We need a layer between the cast aluminium foot of a 35.5 kg walking robot and the cushioned insole of the sports shoe that it wears. It should stop the metal from sliding on the insole or wearing through it.

The underside of the foot is flat. Measured from the ankle's centre, its outline is an arc of 34 mm radius centred 108 mm ahead and one of 28 mm radius centred 36 mm behind, joined by straight tangents. At the toe, a flat for the casting's gate cuts 0.5 mm off the arc. No screws or bosses come through it.

The worst landing puts 1,000 N down and 180 N sideways on one foot. Use is indoors and dry. We build 1,500 robots a year with two feet each, so 3,000 pieces.

The pad has to grip and spread load, and nothing passes through it, so a flat piece of rubber is enough. I give it the foot's own outline, 206 mm long and 68 mm at its widest. The metal edge is then covered everywhere, and at most 0.5 mm protrudes, at the toe, too little to curl up in the shoe.

The area is about 12,000 mm², so 1,000 N spread over it gives 0.08 MPa, which is light for rubber. The sideways load needs a friction coefficient of only 180 / 1,000 = 0.18.

At 3 mm it can be cut from sheet with a steel-rule die, which is a cheap tool for a plain outline. A mould would add nothing, as there is no relief to form. Both faces stay plain, so one can be bonded to the casting over its whole area, and the symmetrical outline fits left and right feet.

CAD program (FreeCAD, mm):

```python
"""Foot pad. The origin is on its underside, straight below the ankle's centre; X points forward and Z up."""

import math
import FreeCAD as App
import Part
from FreeCAD import Vector

FOOT = {"outline": ((-36, 0, 28), (108, 0, 34)), "pad": 3}


def polar(r, degrees):
    return Vector(r * math.cos(math.radians(degrees)), r * math.sin(math.radians(degrees)), 0)


def hull(circles):
    """The outline round circles (u, v, r), listed anticlockwise."""
    pairs = list(zip(circles, circles[1:] + circles[:1]))
    normals = [math.degrees(math.atan2(b[1] - a[1], b[0] - a[0]) - math.acos((a[2] - b[2]) / math.dist(a[:2], b[:2]))) for a, b in pairs]
    edges = []
    for (a, b), before, after in zip(pairs, normals[-1:] + normals, normals):
        on_a = [Vector(a[0], a[1], 0) + polar(a[2], angle) for angle in (before, before + (after - before) % 360 / 2, after)]
        on_b = Vector(b[0], b[1], 0) + polar(b[2], after)
        edges += [Part.Arc(*on_a).toShape(), Part.makeLine(on_a[2], on_b)]
    return Part.Wire(edges)


pad = Part.Face(hull(FOOT["outline"])).extrude(Vector(0, 0, FOOT["pad"]))

result = pad
Part.show(result)
```
